We need a pivot on which a toy robot's face shield tips by hand, one on each side of the head, 120,000 a year. Measure from the helmet's ear face, along the ear axis.

The helmet has a 7.12 mm hole through a wall of about 2.3 mm, with a flat 3.16 mm above the axis. The shield's arm lies 0.2 to 1.6 mm out. Its eye has an 8.8 mm bore and a hub 13.4 mm across that ends 4.3 mm out. In the hub an O-ring, 8.5 × 1.5, sits in an 11 mm seat and must brake the shield wherever it is left.

Round the bore runs a slot 2 mm wide at 7.9 mm radius. Its centreline spans 118.8 degrees, and at mid-travel it is centred straight below the axis. Travel must end after 105 degrees, against a push of 5 N at 45 mm shared by both pods. A red cap with a 3.9 mm peg is cemented on the outside.

The pod has three jobs: journal, stop and cover. It is moulded in black ABS in one piece, open toward the helmet, so one core forms journal, lug and bore.

The journal is 8.5 mm across. In the 11 mm seat that leaves 1.25 mm for a 1.5 mm cord, a squeeze of a sixth. An 18-degree cone at its start leads the ring on.

The lug is 1.7 mm wide, for 0.15 mm of play each side in the slot. It spans 8 degrees each way of straight down plus its round ends, which leaves 105 degrees of travel. It takes 5 × 45/2/7.9 = 14 N.

A 22.2 mm skirt hides the hub and stops 0.3 mm short of the shield's arm. Fourteen shallow flutes decorate it. Its width is set by the core, which reaches 2.7 mm deep between lug and skirt: the blade of steel there is 0.8 to 0.93 mm thick. A 21 mm skirt would leave it only 0.2 to 0.33 mm, and so thin a blade would soon break off.

The 7 mm stem has a flat 3.1 mm above the axis, so the stop's torque doesn't rest on cement alone. A bore through the stem takes the cap's peg.

CAD program (CadQuery, mm):

```python
"""Ear pod. z = 0 lies on the helmet. Its journal carries the face shield, and x points down, to the lug."""

import math
import cadquery as cq

TRIM_WALL = 1.4
DRAFT = 0.6
CEMENT = 0.06
SHIELD_X = 28.1
SHIELD_RING_BORE = 8.5
EAR_LUG_R, EAR_LUG_T, EAR_LUG_SWING, RING_LEAD, RING_SLOPE = 7.9, 1.7, 8, 1, 18
EAR_X = 26.5
EAR_D = 22.2  # leaves the core 0.8 of steel between lug and skirt
EAR_T = 6
EAR_FLUTES = 14
EAR_RIM, EAR_STEM, EAR_STEM_L, EAR_FLAT = SHIELD_X + 0.3 - EAR_X, 7, 2.6, 3.1
EAR_CAP_PEG = 3.9


def tan(degrees):
    return math.tan(math.radians(degrees))


def polar(radius, degrees, centre=(0, 0)):
    return centre[0] + radius * math.cos(math.radians(degrees)), centre[1] + radius * math.sin(math.radians(degrees))


def arc_slot(plane, radius, swing, width):
    """A curved bar with round ends, which reaches about the centre by the swing to each side of the x axis."""
    tip = lambda s: polar(width / 2, s * (swing + 90), polar(radius, s * swing))
    inner, outer = radius - width / 2, radius + width / 2
    return (
        plane.moveTo(*polar(outer, -swing))
        .threePointArc(polar(outer, 0), polar(outer, swing))
        .threePointArc(tip(1), polar(inner, swing))
        .threePointArc(polar(inner, 0), polar(inner, -swing))
        .threePointArc(tip(-1), polar(outer, -swing))
        .close()
    )


radius, stem, journal, web = EAR_D / 2, EAR_STEM / 2, SHIELD_RING_BORE / 2, EAR_T - TRIM_WALL
section = [
    (EAR_CAP_PEG / 2 + CEMENT, EAR_T),
    (EAR_CAP_PEG / 2 + CEMENT + 0.08, -EAR_STEM_L),
    (stem - 0.3, -EAR_STEM_L),
    (stem, 0.3 - EAR_STEM_L),
    (stem, 0),
    (journal - RING_LEAD * tan(RING_SLOPE), 0),
    (journal, RING_LEAD),
    (journal + 0.04, web),
    (radius - TRIM_WALL - 0.1, web),
    (radius - TRIM_WALL, EAR_RIM),
    (radius, EAR_RIM),
    (radius - 0.15, EAR_T),
]
pod = (
    cq.Workplane("XZ")
    .polyline(section)
    .close()
    .revolve(360, (0, 0, 0), (0, 1, 0))
    .faces(">Z")
    .edges(cq.selectors.RadiusNthSelector(-1))
    .fillet(0.9)
)

flute = cq.Solid.makeCone(1.3, 1.4, EAR_T)
flutes = (
    cq.Workplane("XY", origin=(0, 0, EAR_RIM + 0.5))
    .polarArray(radius + 0.9, 10, 360, EAR_FLUTES)
    .eachpoint(lambda loc: flute.moved(loc), True)
)
flat = cq.Workplane("XY").box(EAR_STEM, EAR_STEM, EAR_STEM_L).translate((-EAR_FLAT - EAR_STEM / 2, 0, -EAR_STEM_L / 2))

foot = arc_slot(cq.Workplane("XY", origin=(0, 0, 0.3)), EAR_LUG_R, EAR_LUG_SWING, EAR_LUG_T)
lug = arc_slot(
    foot.workplane(offset=web), EAR_LUG_R, EAR_LUG_SWING, EAR_LUG_T + 2 * web * tan(DRAFT)
).loft(ruled=True)

result = pod.cut(flutes).cut(flat).union(lug)
```
